Base of a small shoot cutter that hangs on a fast lift. Datum: midway between the two jaw pivots, on the plane of the front face; y is sideways, h up.

- Pivot pins with M3 threads at y = ±30; their keepers have M3 screws at h = 17.5 and 24.5
- Size 7 slide rail in front, 40 mm long, centred at h = -6, with M2 screws there and 15 mm to either side
- Servo posts in front: M3 screws at y = -32, h = 33 and 81
- Air nozzle behind: 2.9 mm screws for plastic at y = ±13, h = 8
- Lift bar behind, 30 mm wide, from h = 61 up: M4 screws at h = 72 and 80. The cutter must return to its place after removal
- The jaws swing below h = -8, beyond y = ±16
- A stalled cut pushes each pivot up with 480 N; the servo posts take the reaction
- Wet leaves, washing; 20 a year

All the parts of the cutter refer to one plane, so I make it a single sheet: stainless steel 304, 3 mm, laser cut and passivated, since sap and washing water reach it.

At 3 mm it holds six turns of M3 thread. Pivots, keepers and slide rail screw straight into it, with no nuts behind, where nozzle and bar need the room. Both side edges are folded back into 12 mm lips, which stiffen the plate against the pull between pivots and servo. They point away from the jaws and enclose the nozzle and the end of the bar.

The lower edge lies at h = -8, so that the jaws can reach underneath. Only a tapered tongue runs on to -28, to back the whole slide rail.

Two 4 mm dowel holes, 18 mm apart between the bar's screws, are reamed together with the bar, so the cutter returns to its place. Four round windows, three of 20 mm and one of 16 mm, save about 27 g on the lift.

The part in build123d (millimetres):

```python
"""Cutter plate. x = 0 is its back face, against the bar; the front face, with the brief's datum, lies at x = -3. z is the brief's h."""

import math
from build123d import *

HEAD_SHEET, HEAD_HALF, HEAD_LIP, HEAD_HIGH, HEAD_LOW, HEAD_TONGUE = 3, 48, 12, 86, -8, (10, -28)
HEAD_SCREWS, HEAD_WINDOWS = (72, 80), [(24, 70, 20), (24, 46, 20), (-22, 57, 20), (0, 34, 16)]
DOWEL_D, HEAD_DOWELS = 4, [(k * 9, sum(HEAD_SCREWS) / 2) for k in (-1, 1)]  # they clock the cutter on its bar
JAW_Y = 30
PIN_THREAD = 3
MINI_RAIL_AT = -6
MINI_PITCH = 15
SERVO_W = -14
SERVO_AT = 57
SERVO_HOLES = [(SERVO_W + a, SERVO_AT + b) for a in (-5, 5) for b in (-24, 24)]
POST_SCREW_Y = -32
KEEPER_SCREWS = (17.5, 24.5)
NOZZLE_SCREWS = [(-13, 8), (13, 8)]
CLEAR = {2: 2.4, 2.5: 2.9, 3: 3.4, 4: 4.5, 5: 5.5, 6: 6.6, 8: 9, 10: 11}
EAST = (1, 0, 0)
WEST = (-1, 0, 0)
BOTH = (-1, 1)
CUT = Mode.SUBTRACT
FROM_BASE = (Align.CENTER, Align.CENTER, Align.MIN)


def boss(d, points, way, length, mode=Mode.ADD):
    """Cylinders that start at the points and run along way."""
    with Locations(*[Plane(p, z_dir=way).location for p in points]):
        Cylinder(d / 2, length, align=FROM_BASE, mode=mode)


def drill(d, points, way, depth):
    boss(d, points, way, depth, CUT)


def prism(plane, outline, start, end, radius=0, mode=Mode.ADD):
    """A polygon in the plane, extruded from start to end along its normal."""
    with BuildSketch(plane.offset(start), mode=Mode.PRIVATE) as sketch:
        with BuildLine():
            Polyline(*outline, close=True)
        make_face()
        if radius:
            fillet(sketch.vertices(), radius)
    extrude(sketch.sketch, amount=end - start, dir=plane.z_dir, mode=mode)


def flange(a, b, out, up, t, folds, radius=None):
    """An edge flange. a and b end the edge on the sheet's upper face; each fold is (degrees upward, flat length after it)."""
    radius, a, b = radius or t, Vector(a), Vector(b)
    at, heading = Vector(0, 0), 0
    with BuildSketch(Plane(a, x_dir=out, z_dir=Vector(out).cross(Vector(up))), mode=Mode.PRIVATE) as section:
        with BuildLine():
            Line(at, at - Vector(0, t))
            for angle, length in folds:
                normals = [Vector(polar(1, heading + 90 + angle * k / 2)) for k in range(3)]
                reach = radius if angle > 0 else -radius - t
                centre = at + normals[0] * reach
                heading += angle
                run = Vector(polar(length, heading))
                for r in (reach, reach + t):
                    ThreePointArc(*[centre - n * r for n in normals])
                    Line(centre - normals[2] * r, centre - normals[2] * r + run)
                at = centre - normals[2] * reach + run
            Line(at, at - normals[2] * t)
        make_face()
    extrude(section.sketch, amount=(b - a).length, dir=b - a)


def polar(r, degrees):
    return r * math.cos(math.radians(degrees)), r * math.sin(math.radians(degrees))


MINI_SCREWS = [MINI_RAIL_AT + MINI_PITCH * k for k in (-1, 0, 1)]
POST_H = sorted({h for _, h in SERVO_HOLES})

flat, (tongue, tip) = HEAD_HALF - 2 * HEAD_SHEET, HEAD_TONGUE
half = [(flat, HEAD_HIGH), (flat, HEAD_LOW), (tongue + 6, HEAD_LOW), (tongue, tip)]
with BuildPart() as plate:
    prism(Plane.YZ, half + [(-y, h) for y, h in reversed(half)], -HEAD_SHEET, 0)
    for k in BOTH:
        flange((0, k * flat, HEAD_LOW), (0, k * flat, HEAD_HIGH), (0, k, 0), EAST, HEAD_SHEET, [(90, HEAD_LIP - HEAD_SHEET)])
    for y, h, d in HEAD_WINDOWS:
        drill(d, [(0, y, h)], WEST, HEAD_SHEET)
    for d, holes in ((CLEAR[4], [(0, h) for h in HEAD_SCREWS]), (CLEAR[3], NOZZLE_SCREWS + [(POST_SCREW_Y, h) for h in POST_H]),
                     (2, [(0, h) for h in MINI_SCREWS]), (PIN_THREAD, [(k * JAW_Y, 0) for k in BOTH]),
                     (3, [(k * JAW_Y, h) for k in BOTH for h in KEEPER_SCREWS]), (DOWEL_D, HEAD_DOWELS)):
        drill(d, [(0, y, h) for y, h in holes], WEST, HEAD_SHEET)

result = plate.part
```
